Circuit boards ride inside the round struts of a sculpture, and each needs a carrier between its flat underside and a curved wall. Positions run from the board's middle, x along the strut.

- Board: 96 x 28 x 1.6 mm, with 3.2 mm holes at x = ±44 mm.
- Underneath, socket pins stick out between 13 and 40 mm on both sides of the middle, and solder between 9.5 and 13 mm, 3 to 10 mm off the centre line.
- The carrier lies on a surface of 20 mm inside radius. That wall is 1.2 or 4 mm thick, with a 3.2 mm hole at x = 0 and 3.4 mm holes at ±8 mm.
- Where the wall is a thin hatch cover, the tube round the board has a bore of only 37 mm, and the board may not touch it.
- Every screw is a 2.9 x 9.5 mm tapping screw.
- It must find its place blind, by feel.
- Four a year.

Height is the number that matters. At 9.3 mm the board's underside lies 10.7 mm from the tube's axis and its corners at √(14² + 10.7²) = 17.6 mm, which is 0.9 mm clear of the 37 mm bore. The same height takes the wall's screws: through 1.2 mm of cover they reach 8.3 mm in and stop 1 mm below the board.

The sled is 96 mm long and 20 mm wide, with a back of 19.8 mm radius to lie on the wall. It touches the board on three pads. Between them it is cut 3.5 mm deep for the pins, and the middle pad has four notched corners for the solder.

A 3 mm peg, 1.2 mm high, drops into the wall's middle hole and lines up the screws by feel.

PETG printing suits a shape with a curved back and pockets. It is printed on its side.

The model, in build123d:

```python
"""Board sled. It lies on the curved wall and carries a board on three pads. It has no tail, and is slid along the wall until its peg drops into the middle hole"""

from types import SimpleNamespace as Sizes
from build123d import *

BIG, SMALL, WALL = 50, 40, 1.5  # polished aluminium tube, cold drawn to EN 754-8: within 0.15 on its mean diameter and 0.35 at any point
PLAY = 0.2  # a side, in printed sockets
EDGE = 0.5  # broken edges and lead-ins
PILOT = 2.3
BOARD = Sizes(length=96, width=28, thick=1.6, pitch=88, hole=3.2)
SLED = Sizes(width=20, height=9.3, relief=3.5, pad=13, corner=(3.5, 7), end=8, screws=16, peg=3, peg_h=1.2, grip=3)
BOARD_IN = 80  # from the tube's mouth
SLEDS = {"Board sled": (SMALL, 0), "Tube sled": (SMALL - 2 * WALL, BOARD_IN - BOARD.length / 2 - 1), "Leg sled": (BIG - 2 * WALL, BOARD_IN - BOARD.length / 2 - 1)}
LOW, HIGH = (Align.CENTER, Align.CENTER, Align.MIN), (Align.CENTER, Align.CENTER, Align.MAX)
FLIP = Rot(180, 0, 0)


def lift(z):
    return Pos(0, 0, z)


def sink(places, d, depth):
    """Holes that go in from each place."""
    with Locations(*places):
        Cylinder(d / 2, depth, align=HIGH, mode=Mode.SUBTRACT)


name = "Board sled"

bore, tail = SLEDS[name]
radius = bore / 2 - PLAY
with BuildPart() as part:
    with BuildSketch(Plane.YZ.offset(-BOARD.length / 2)):
        with Locations((0, radius - SLED.height)):
            Circle(radius)
        Rectangle(SLED.width, 2 * SLED.height, align=(Align.CENTER, Align.MAX), mode=Mode.INTERSECT)
    extrude(amount=BOARD.length + tail)
    room = BOARD.length / 2 - SLED.end - SLED.pad
    with GridLocations(2 * SLED.pad + room, 1, 2, 1):
        Box(room, SLED.width, SLED.relief, align=HIGH, mode=Mode.SUBTRACT)  # for the sockets' pins
    with GridLocations(2 * SLED.pad - SLED.corner[0], SLED.width - SLED.corner[1], 2, 2):
        Box(*SLED.corner, SLED.relief, align=HIGH, mode=Mode.SUBTRACT)  # for the solder under the board
    if tail:
        with Locations((BOARD.length / 2, 0, 0)):
            Box(tail - SLED.grip, SLED.width, SLED.relief, align=(Align.MIN, Align.CENTER, Align.MAX), mode=Mode.SUBTRACT)  # leaves a ridge to grip
    with Locations(FLIP * lift(SLED.height - EDGE)):
        Cylinder(SLED.peg / 2, SLED.peg_h + EDGE, align=LOW)
    chamfer(part.edges().sort_by(Axis.Z)[0], EDGE)
    sink([Pos(side * pitch / 2, 0, 0) for side in (-1, 1) for pitch in (BOARD.pitch, SLED.screws)], PILOT, SLED.height)

result = part.part
```
